- Carries a motor and a countershaft between two toothed belts that turn a robot's elbow.
- Datum: countershaft axis, at the mounting face on the arm's ribs; x runs along the arm toward the elbow, y to the left of it as seen from the ribs' side.
- Ribs: M4 threads at (−34, 24), (−79, −54) and (−2, −51). The last takes an eccentric with a 7.1 mm collar and 0.8 mm throw.
- Elbow axis at (81.2, −14.3). Its belt runs 36 mm from the mounting face and pulls up to 225 N, plus pre-tension.
- Motor axis at (−40.8, −30.7): body 65 mm across, seated 5 mm from the mounting face, three M3 on a 58 mm circle. Its belt runs behind the mounting face.
- Countershaft bearings: two 12 × 28 × 8, the outermost face at 26 mm.
- Both belts are endless: the motor needs 1.5 mm of adjustment each way, the plate 0.8 mm.
- 300 a year, in a closed arm.

The elbow's belt pulls 36 mm away from the ribs, so the plate's first task is to keep the shaft upright: 225 × 0.036 = 8 N m tries to tilt it. I mill it from 6061, 9 mm thick. At 5 mm, the height of the motor's seat, it would be 5.8 times softer in bending. Only the motor's bed is cut down to that.

A boss of 17 mm radius rises to 26 mm and holds both bearings in one bore, their centres 16 mm apart, on a 2 mm lip. Its 3 mm wall is trimmed to about 2.6 mm beside the motor, which has to slide past.

The motor's screws and shaft pass through slots with 3 mm of travel. Two rib screws have slots in line with the elbow's belt. The eccentric works in a slot across that line, so turning it draws the whole plate and tensions the second belt without disturbing the first.

The outline is a polygon round the rib screws and the boss, with 7 mm of edge at the screws.

CAD program (FreeCAD, mm):

```python
"""Elbow drive plate. The origin is the brief's datum, but here x runs toward the motor, and z from the mounting face toward the elbow's belt."""

import math
import FreeCAD as App
import Part
from FreeCAD import Vector

ARM_L = 325
CLEAR = {3: 3.4, 4: 4.5, 5: 5.5, 6: 6.6, 8: 9}
SEAT = 0.02
LEAD_IN = 0.5
RIB_IN = 15
ARM_IN = (61, 48.5)
B6001 = (12, 28, 8)
PLATE_T, PLATE_R, PLATE_BOSS, PLATE_LIP, TENSION = 5, 7, 17, 2, 1.5
THICK_PLATE = 9  # the thickness keeps the countershaft upright under its belts
ECCENTRIC_D = 7.1
THROW = 0.8
BOARD_PCD = 58
FIRST_PITCH = 3
SECOND_PITCH = 5
MOTOR_TEETH = 24


def polar(r, angle, about=(0, 0)):
    return (about[0] + r * math.cos(math.radians(angle)), about[1] + r * math.sin(math.radians(angle)))


def circle(diameter, count, turn=0, about=(0, 0)):
    return [polar(diameter / 2, turn + k * 360 / count, about) for k in range(count)]


def pitch_r(teeth, pitch):
    return teeth * pitch / (2 * math.pi)


def centres(n1, n2, belt, pitch):
    """Centre distance of two pulleys under an endless belt of so many teeth."""
    r1, r2, c = pitch_r(n1, pitch), pitch_r(n2, pitch), belt * pitch / 4
    for _ in range(30):
        a = math.asin((r1 - r2) / c)
        c = (belt * pitch - r1 * (math.pi + 2 * a) - r2 * (math.pi - 2 * a)) / (2 * math.cos(a))
    return c


def on_wall(r0, r1, length, u, side, inward=0):
    """A point at station u of a tapered link's flank, so far in from it."""
    a = math.asin((r0 - r1) / length)
    return (u, side * ((r0 - inward) / math.cos(a) - u * math.tan(a)))


def arm_wall(u, side, inward):
    return on_wall(*ARM_IN, ARM_L, u, side, inward)


# The two-stage drive in its link: output axis, countershaft, motor
axis, toward, then, z = (ARM_L, 0), 170, 217, 52
output, pinion, belt2 = 52, 16, 69
wheel, belt1 = 60, 78
shell, boss, eccentric = 32.5, 26, 2
mounts = [arm_wall(210, 1, RIB_IN), arm_wall(165, -1, RIB_IN), arm_wall(242, -1, RIB_IN)]
nose = [(260, 12), (251, 28)]

c2 = centres(output, pinion, belt2, SECOND_PITCH)
c1 = centres(wheel, MOTOR_TEETH, belt1, FIRST_PITCH)
counter = polar(c2, toward, axis)
frame = App.Placement(Vector(*counter, z), App.Rotation(Vector(0, 0, 1), then)) * App.Placement(Vector(0, 0, 0), App.Rotation(Vector(1, 0, 0), 180))
pull = then - toward


def in_drive(points):
    """Points of the link, as the drive's plate sees them."""
    seen = [frame.inverse().multVec(Vector(u, v, z)) for u, v in points]
    return [(p.x, p.y) for p in seen]


def slot(at, length, width, z0, height, rotation=0):
    """A slot cutter; the length is between the centres of its ends."""
    h, r = length / 2, width / 2
    edges = [
        Part.LineSegment(Vector(-h, -r, 0), Vector(h, -r, 0)).toShape(),
        Part.Arc(Vector(h, -r, 0), Vector(h + r, 0, 0), Vector(h, r, 0)).toShape(),
        Part.LineSegment(Vector(h, r, 0), Vector(-h, r, 0)).toShape(),
        Part.Arc(Vector(-h, r, 0), Vector(-h - r, 0, 0), Vector(-h, -r, 0)).toShape(),
    ]
    solid = Part.Face(Part.Wire(edges)).extrude(Vector(0, 0, height))
    solid.Placement = App.Placement(Vector(*at, z0), App.Rotation(Vector(0, 0, 1), rotation))
    return solid


corners = sorted(in_drive(mounts + nose), key=lambda p: math.atan2(p[1], p[0] - c1 / 2))
points = [Vector(x, y, 0) for x, y in corners]
outline = Part.Face(Part.makePolygon(points + points[:1])).makeOffset2D(PLATE_R)
plate = outline.extrude(Vector(0, 0, THICK_PLATE))
plate = plate.fuse(Part.makeCylinder(PLATE_BOSS, boss - PLATE_T, Vector(0, 0, PLATE_T))).removeSplitter()

bed = slot((c1, 0), 2 * TENSION, 2 * shell + 1, PLATE_T, boss)
plate = plate.cut(bed)

# Bearing seat with its lead-in, and the hole through the lip
seat_r = (B6001[1] + SEAT) / 2
plate = plate.cut(Part.makeCylinder(seat_r, boss - PLATE_LIP, Vector(0, 0, PLATE_LIP)))
plate = plate.cut(Part.makeCone(seat_r, seat_r + LEAD_IN, LEAD_IN, Vector(0, 0, boss - LEAD_IN)))
plate = plate.cut(Part.makeCylinder((B6001[1] - 4) / 2, boss))

mounts = in_drive(mounts)
slots = [slot((c1, 0), 2 * TENSION, 11, 0, THICK_PLATE)]
slots += [slot(p, 2 * TENSION, CLEAR[3], 0, THICK_PLATE) for p in circle(BOARD_PCD, 3, 0, (c1, 0))]
slots.append(slot(mounts.pop(eccentric), 2 * THROW + 0.4, ECCENTRIC_D + 0.1, 0, THICK_PLATE, pull + 90))
slots += [slot(p, 2 * TENSION, CLEAR[4], 0, THICK_PLATE, pull) for p in mounts]
for cutter in slots:
    plate = plate.cut(cutter)

result = plate.removeSplitter()
Part.show(result)
```
